This cap closes the front of a dosing pump's head and comes off whenever the pump is cleaned.

- Datum: the housing's front face. The housing is 46 across, with an M27 x 1 thread 10 deep.
- Inside lies a ceramic liner, 24 outside and 12 bore, its end 9 behind the datum.
- The 12 mm piston comes forward to 4 behind the datum.
- An O-ring, 15 x 2.5, seals between cap and liner. Metal must never touch the ceramic.
- Pressure: 5 bar, pulsing.
- Liquid: watery reagents and buffers, which reach the cap's inside.
- Room in front: the fitted cap may stand out 10 mm; beyond that the way is clear to draw it off.
- Opened with a simple hand tool, and easy to wipe.
- 200 a year.

The cap is wetted, so it is 316, turned from bar. A threaded plug 8.5 mm long goes into the housing and a 46 mm flange, 4 mm thick, seats on its face. The flange sets the depth and leaves 0.5 mm between steel and ceramic.

The O-ring lies in a recess 20 across and 1.45 deep. With the gap it has 1.95 mm of height, a squeeze of 22%. Both faces are held to 0.05 mm from the flange's seat.

The piston comes out of the liner by 5 mm, so the plug is bored 13 wide and 6 deep. That leaves 1.5 mm in front of the piston.

Five bar over the 20 mm seal pushes with 0.5 x 314 = 157 N, little for an M27 thread. Two blind 3 mm holes, 29 apart, take a pin spanner and keep the outside smooth.

The model, in OpenSCAD:

```openscad
// Head cap.

$fn = 96;

HEAD_D = 46;
HEAD_END = 113;
END_CAP_H = 4;
LINER_Z = [50, 104];
CAP_THREAD = 27;
SPANNER_R = 14.5;
SPANNER_D = 3;
SPANNER_DEPTH = 2;
// thread reliefs at shoulders
RELIEF_W = 2;
RELIEF_DEPTH = 0.75;
O_RING = [15, 2.5];
O_RING_ROOM = 1.45;
CAP_GAP = 0.5;
CHAMBER_D = 13;
CHAMBER_END = 2.5;
O_RING_SEAT_D = O_RING[0] + 2 * O_RING[1];
PLUG_L = HEAD_END - LINER_Z[1] - CAP_GAP;
eps = 0.01;

// Profile of a male thread, from its chamfered tip to the relief at its shoulder.
function relieved_thread(d, shoulder, tip) =
    let (way = sign(tip - shoulder), r = d / 2)
    [
        [r - RELIEF_DEPTH, tip],
        [r, tip - way * RELIEF_DEPTH],
        [r, shoulder + way * RELIEF_W],
        [r - RELIEF_DEPTH, shoulder + way * RELIEF_W],
        [r - RELIEF_DEPTH, shoulder]
    ];

END_CAP_FRONT = [[HEAD_D / 2, END_CAP_H - 1], [HEAD_D / 2 - 1, END_CAP_H]];
END_CAP_REAR = concat(
    relieved_thread(CAP_THREAD, 0, -PLUG_L),
    [[HEAD_D / 2 - 0.3, 0], [HEAD_D / 2, 0.3]]
);

module cap() {
    difference() {
        rotate_extrude()
            polygon(concat([[0, -PLUG_L]], END_CAP_REAR, END_CAP_FRONT, [[0, END_CAP_H]]));

        // O-ring seat
        translate([0, 0, -PLUG_L - eps])
            cylinder(d = O_RING_SEAT_D, h = O_RING_ROOM + eps);

        // chamber
        translate([0, 0, -PLUG_L - eps])
            cylinder(d = CHAMBER_D, h = PLUG_L - CHAMBER_END + eps);

        // spanner holes
        for (s = [-1, 1])
            translate([s * SPANNER_R, 0, END_CAP_H - SPANNER_DEPTH])
                cylinder(d = SPANNER_D, h = SPANNER_DEPTH + eps);
    }
}

cap();
```
